The container on our bomb disposal robot needs a lid that the robot itself can take off and put back. All heights are from the top rim of the outer drum, on its axis.

The drum's rim is Ø504 mm outside and Ø432 mm inside. In it stands an open pot with a bore of 410 mm, whose edge is 1 mm lower. The gripper comes from above with two round fingertips, Ø9 mm and 56 mm long, which open to about 190 mm. It can lift 8 kg, but placing is done by camera, so the lid should find its own centre.

The lid keeps rain out. It must not hold pressure: a blast has to throw it off and vent upward. A 100 kV X-ray beam passes through it to the object inside. 20 a year.

Light, loose and clear to X-rays means a plain plastic lid that only rests in place. I make it as a closed double wall, rotationally moulded in HDPE. The mould is cheap enough for 20 a year, and two 2.5 mm skins are much stiffer than one thick sheet. With about 0.44 m² of skin it weighs some 1.0 kg.

A spigot reaches 22 mm down into the pot. It tapers from Ø406 to Ø398 mm, so it finds the bore by itself and ends with 2 mm of play all round. The flange lies on the drum's rim out to Ø504 mm.

For the gripper there is a knob in the middle, Ø60 mm at its top and 33 mm high. It stands free, with room on every side for a fingertip. Sunk in a recess 200 mm wide, under a top at 57 mm, it would stand in up to 1.1 litres of rainwater, which would cover it by 2 mm: frozen, the water would keep the gripper out, and liquid, it could spill on the object as the lid comes off. So the top lies at 22 mm at the knob's foot and falls to 18 mm at the outer edge, which is rounded at 10 mm, and the water runs off.

The model, in CadQuery:

```python
"""Lid. Keeps the rain out. It is light and loose, so that a blast throws it off and vents upward."""

import math
import cadquery as cq

DRUM_TOP_R = 252
LID_H, LID_EDGE_H, LID_TOP_R, LID_WALL, LID_SPIGOT, KNOB_H = 55, 18, 250, 2.5, 22, 33
POT_R = 205
UP = cq.Vector(0, 0, 1)


def section(corners):
    """Half the section of a round piece, (radius, z, edge), ready to revolve about Z: an edge is a corner's radius."""
    points = [cq.Vector(c[0], c[1]) for c in corners]
    profile = cq.Workplane("XZ").moveTo(points[0].x, points[0].y)
    for before, p, after, corner in zip(points, points[1:], points[2:], corners[1:]):
        edge = corner[2]
        back, on = (before - p).normalized(), (after - p).normalized()
        half = back.getAngle(on) / 2
        run = edge / math.tan(half)
        crown = p + (back + on).normalized() * (edge / math.sin(half) - edge)
        start, end = p + back * run, p + on * run
        profile = profile.lineTo(start.x, start.y).threePointArc((crown.x, crown.y), (end.x, end.y))
    return profile.lineTo(points[-1].x, points[-1].y).close()


def inset(corners, by):
    """An open chain of corners moved to its left, with the radii that keep it parallel."""
    points = [cq.Vector(c[0], c[1]) for c in corners]
    ways = [(b - a).normalized() for a, b in zip(points, points[1:])]
    moved = []
    for p, corner, a, b in zip(points, corners, ways[:1] + ways, ways + ways[-1:]):
        q = p + UP.cross(a + b) * (by / (1 + a.dot(b)))
        moved.append((q.x, q.y, corner[2] - (by if a.cross(b).z > 0 else -by) if len(corner) > 2 else 0))
    return moved


LID = [(0, 8 - LID_SPIGOT), (90, 8 - LID_SPIGOT, 10), (102, 4 - LID_SPIGOT, 10), (160, 4 - LID_SPIGOT, 10), (172, -LID_SPIGOT, 10), (POT_R - 6, -LID_SPIGOT, 6), (POT_R - 2, 0, 0.8), (DRUM_TOP_R, 0, 6), (LID_TOP_R, LID_EDGE_H, 10),
       (34, LID_H - KNOB_H, 6), (30, LID_H, 8), (0, LID_H)]  # a free knob for the main gripper; the top falls away from it, so that rain runs off

body = section(LID).revolve(360, (0, 0, 0), (0, 1, 0))
hollow = section(inset(LID, LID_WALL)).revolve(360, (0, 0, 0), (0, 1, 0))

result = body.cut(hollow)
```
